- Middle shaft of a two-stage gear train in a hand-cranked coil winder. It joins a gear on one side of the frame to a wheel on the other.
- Frame: two 10 mm bores in cast iron, about 21 mm long, running inward from outer faces 93 mm apart. Oiled, 400 r/min.
- Crank side: a steel gear with a 10 mm bore, 18 mm long, its inner end at the frame. It has a 3 mm cross hole 4 mm from that end.
- Other side: a steel wheel 10 mm wide with an 8 mm bore, its inner face at the frame.
- These two gears locate the shaft, with 0.3 mm of end float in all.
- Loads: 2.0 N m of torque, and 227 N across the shaft 12 mm outside the crank-side face.
- The wheel goes on first, then the shaft slides through the frame.
- Yearly quantity: 5,000.

One 9.95 mm diameter runs through both bearings and the crank-side gear, so the shaft slides in from one side and needs only one ground size. It is turned from C45 bar.

At the wheel end it steps down to 8.01 mm for 10 mm. The step is a shoulder that the wheel is pressed against. It puts the gears' inner faces 93.3 mm apart, which gives the 0.3 mm float without adjustment. The seat has a straight knurl, then a 3 mm plain land at the shoulder, 0.01 mm larger than the wheel's bore for a press fit. Its end is tapered to start the wheel straight.

The other gear must go on after the shaft is in the frame, so it is pinned. The 3 mm cross hole lies 14 mm from the shaft's end. The worst bending is in the middle of the bearing beside it: 227 N × 23 mm on 97 mm³ gives 54 MPa, far below the yield of drawn C45, about 500 MPa.

The model, in CadQuery:

```python
"""Lay shaft, along z: z = 0 is midway between the frame's outer faces, and the crank side is at -z.
The straight knurl on the wheel's seat is drawn smooth."""

import cadquery as cq

FACE = 46.5
BORE, SHAFT, PIN, EDGE = 10, 9.95, 3, 0.5
FLOAT = 0.3  # end float
HUB_X = FACE + FLOAT / 2
GEAR_W = 10
PINION_L = 18
PINION_PIN = 14
LAY_X0, LAY_X1 = -HUB_X - PINION_L, HUB_X + GEAR_W
WHEEL_SEAT = 8.01

r, seat = SHAFT / 2, WHEEL_SEAT / 2
shaft = (
    cq.Workplane("XZ")
    .polyline([
        (0, LAY_X0),
        (r - EDGE, LAY_X0),
        (r, LAY_X0 + EDGE),
        (r, HUB_X),
        (seat, HUB_X),
        (seat, LAY_X1 - 1),
        (seat - 0.3, LAY_X1),
        (0, LAY_X1),
    ])
    .close()
    .revolve(360, (0, 0, 0), (0, 1, 0))
)
pin_hole = (
    cq.Workplane("YZ", origin=(0, 0, LAY_X0 + PINION_PIN))
    .circle(PIN / 2)
    .extrude(BORE / 2, both=True)
)

result = shaft.cut(pin_hole)
```
